- Holds a wiper that keeps dust out of a magnet pack, and passes the pack's thrust to a retaining ring.
- Datum: the flat face of the spacer behind it, 55.6 mm in diameter with a 41 mm bore.
- Wiper: heel 47.6 mm in diameter and 4 mm long, standing on the datum; then a neck of 44.1 mm that tapers to a lip 6.5 mm from the datum.
- Tube inside the wiper: 39.69 mm.
- A steel shim, 45.06 mm inside and 56 mm outside, bears on the far side at 6.5 mm.
- Carriage bore: 56.2 mm. The wiper must be able to follow the tube 0.3 mm off centre.
- Up to 1,450 N lengthways. 1,200 needed each year.

I turn this ring from 6061 tube and anodise it. It is 6.5 mm long, so the shim bears on it level with the wiper's lip.

A recess of 47.6 mm, 4 mm deep, takes the wiper's heel, and the spacer closes it from behind. The remaining 2.5 mm has a 44.5 mm bore: smaller than the heel, so the wiper can't be dragged out, and 0.2 mm clear of its neck all round, so the lip can flex.

The outside is 55.6 mm, which leaves 0.3 mm all round in the carriage for the wiper to stay centred on the tube. The thrust runs through the 4 mm wall around the recess. Its face, after chamfers, is about 520 mm², so 1,450 N gives 2.8 MPa.

The model, in CadQuery:

```python
"""Wiper holder. The face on z = 0 bears on the spacer."""

import cadquery as cq

LEAD_IN = 0.5  # chamfer of bores
EDGE = 0.3  # chamfer of other edges
SHIM_D = 56
CENTRE_D = SHIM_D + 0.2
SLEEVE_D = CENTRE_D - 0.6
HOLDER_D, HOLDER_L, HOLDER_ID = SLEEVE_D, 6.5, 44.5
WIPER_D = 47.6
WIPER_HEEL = 4

holder = (
    cq.Workplane("XY")
    .circle(HOLDER_D / 2)
    .extrude(HOLDER_L)
    .edges("%CIRCLE")
    .chamfer(EDGE)
    .faces("<Z")
    .workplane()
    .cboreHole(HOLDER_ID, WIPER_D, WIPER_HEEL)
    .faces(">Z")
    .edges(cq.selectors.RadiusNthSelector(0))
    .chamfer(LEAD_IN)
    .faces("<Z")
    .edges(cq.selectors.RadiusNthSelector(0))
    .chamfer(LEAD_IN)
)

result = holder
```
